Between the two side covers at the back of the cart, the top needs a cover that rolls over into the rear. Hands on the push handle will brush it, and it gets wiped daily.

Take heights from the floor and depths forward from the frame's rear face. One rail has its top at 808 mm, with M5 threads 124 mm forward, 110 mm either side of centre. A second rail lies in the rear face, with M5 threads at 665 mm height, also 110 mm either side.

The side covers' edges are 152 mm either side of centre. They round from top to rear at about 112 mm outside radius, centred 108 mm forward and 700 mm up, and the new cover should run flush with them. Above 737 mm the push handle's horns fill notches in the side covers and carry on the same round, 153 mm either side of centre. A flat service panel ends at 638.5 mm below. The deck's rim sits at 813 mm and reaches back to 105 mm forward. Only light leaning loads; 20 a year.

The shape curves in one direction only, so it needs no forming block. I rout a flat blank from 4 mm ABS, warm it and bend it over a round form, then paint it to match the deck. A laser would melt the edges and give off toxic fumes.

The bend has 108 mm inside radius and 112 mm outside, which brings it flush with the side covers. A flat lands on the upper rail at 808 mm, and another runs down the rear face to 640 mm, 1.5 mm above the service panel.

It is 301 mm wide. That leaves 1.5 mm to each side cover and 2.5 mm to each horn, enough for the errors of a welded frame and a hand-bent sheet.

Four 6.6 mm holes take M5 screws, two in each flat, and leave 0.8 mm each way for setting. The top face is at 812 mm, 1 mm under the deck's rim. The front edge and the two upper screws lie beneath the deck, so only the lower pair shows. The price is order: the hood goes on before the deck, and comes off after it.

CAD program (CadQuery, mm):

```python
"""Rear hood. Z is the height from the floor; x runs toward the rear, with the frame's rear face at x = 454."""

import cadquery as cq

SHELL_EDGE_Y = 152
SHELL_WALL = 4
SEAM, COVER_HOLE = 1.5, 6.6  # gaps and holes leave room to set the covers on a welded frame
SWEEP_X, SWEEP_Z, SWEEP = 346, 700, 108  # the round from the top into the rear, and its inner radius
HOOD_BOTTOM = 640
TUBE = 30
RAIL_TOP = SWEEP_Z + SWEEP
RAIL_HOLE_Y = 110
UPRIGHT_X = (-350, -185, 330)
REAR_X = SWEEP_X + SWEEP
REAR_RAIL_Z = (215, 610, 665)

HOOD_FRONT = UPRIGHT_X[2] - TUBE / 2
HOOD_SCREWS = [(0, side * RAIL_HOLE_Y) for side in (-1, 1)]

hood = (
    cq.Workplane("XZ")
    .moveTo(HOOD_FRONT, RAIL_TOP + SHELL_WALL)
    .lineTo(SWEEP_X, RAIL_TOP + SHELL_WALL)
    .tangentArcPoint((REAR_X + SHELL_WALL, SWEEP_Z), relative=False)
    .lineTo(REAR_X + SHELL_WALL, HOOD_BOTTOM)
    .lineTo(REAR_X, HOOD_BOTTOM)
    .lineTo(REAR_X, SWEEP_Z)
    .tangentArcPoint((SWEEP_X, RAIL_TOP), relative=False)
    .lineTo(HOOD_FRONT, RAIL_TOP)
    .close()
    .extrude(SHELL_EDGE_Y - SEAM, both=True)
)

top_holes = (
    cq.Workplane("XY", origin=(UPRIGHT_X[2], 0, RAIL_TOP))
    .pushPoints(HOOD_SCREWS)
    .circle(COVER_HOLE / 2)
    .extrude(SHELL_WALL + 1)
)
rear_holes = (
    cq.Workplane("YZ", origin=(REAR_X, 0, REAR_RAIL_Z[2]))
    .pushPoints([(y, x) for x, y in HOOD_SCREWS])
    .circle(COVER_HOLE / 2)
    .extrude(SHELL_WALL + 1)
)

result = hood.cut(top_holes).cut(rear_holes)
```
